Two of these guide a small sprung table straight up and down and stop it at the top of its travel, in a machine built 500 times a year, so 1,000 are needed. Each slides in a bronze bush of 12 mm bore and 20 mm length whose lower end is 12 mm above the bench; the table's underside rests 5 mm above the bush's top, sinks by those 5 mm, and is held by an M5 screw that enters from above by 9.5 mm and is tightened last. Springs lift the table with about 11 N per pin at rest, and ethanol from wiping may run down.

A headed pin pushed in from below guides and stops in one piece. I turn it from 303 stainless, which cuts freely and stands ethanol.

The shank is 11.96 mm, for 0.04 mm of running clearance, and 25 mm long: the bush's 20 plus 5 of travel. The head is 15 mm across and lands on the bush's lower face. With the table down there are 7 mm to the bench, so a head 3 mm thick keeps 4 mm clear. A shallow groove under it removes the tool's corner radius, so the head seats flat.

The top is tapped M5, 12 mm deep, for a screw that enters 9.5. Tightening that screw would spin a round pin in its bush, so the head has a 4 mm hexagon socket to hold it by.

The part in OpenSCAD (millimetres):

```openscad
// Platform pin, head down. z = 0 is the head's seat: with the table up it lies on the bush's lower face, 12 mm above the bench.

$fn = 96;

PITCH = 0.8;  // of the M5 thread
PIN_TAP = [5, 12];
RUN = 0.04;  // running clearance in the bush, taken off the shank's diameter
YIELD = 5;
PIN_D = 12;
PIN_HEAD_D = 15;
PIN_HEAD_H = 3;
PIN_KEY = 4;
PIN_BUSH_L = 20;
PIN_L = PIN_BUSH_L + YIELD;
PIN_EDGE = 0.3;
PIN_RELIEF = [PIN_D - 0.6, 2];  // diameter, height above the head
eps = 0.01;

// Revolves a section of [diameter, z] corners about z.
module turned(section) {
    rotate_extrude()
        polygon([for (p = section) [p[0] / 2, p[1]]]);
}

module hexagon(across_flats, height) {
    linear_extrude(height)
        circle(d = across_flats / cos(30), $fn = 6);
}

// Tapped hole, down from z = 0, with its tap drill running on below the thread.
module tapped(m, depth) {
    translate([0, 0, -depth])
        cylinder(d = m, h = depth + eps);
    translate([0, 0, -depth - 2 * PITCH])
        cylinder(d = m - PITCH, h = depth + 2 * PITCH + eps);
}

difference() {
    turned([
        [0, -PIN_HEAD_H],
        [PIN_HEAD_D, -PIN_HEAD_H],
        [PIN_HEAD_D, 0],
        [PIN_RELIEF[0], 0],
        [PIN_RELIEF[0], PIN_RELIEF[1]],
        [PIN_D - RUN, PIN_RELIEF[1]],
        [PIN_D - RUN, PIN_L - PIN_EDGE],
        [PIN_D - RUN - 2 * PIN_EDGE, PIN_L],
        [0, PIN_L]
    ]);

    translate([0, 0, PIN_L])
        tapped(PIN_TAP[0], PIN_TAP[1]);

    // hex key socket, with a round relief beyond its floor
    translate([0, 0, -PIN_HEAD_H - eps]) {
        hexagon(PIN_KEY, PIN_HEAD_H + eps);
        cylinder(d = PIN_KEY + 0.1, h = PIN_HEAD_H + 2 + eps);
    }
}
```
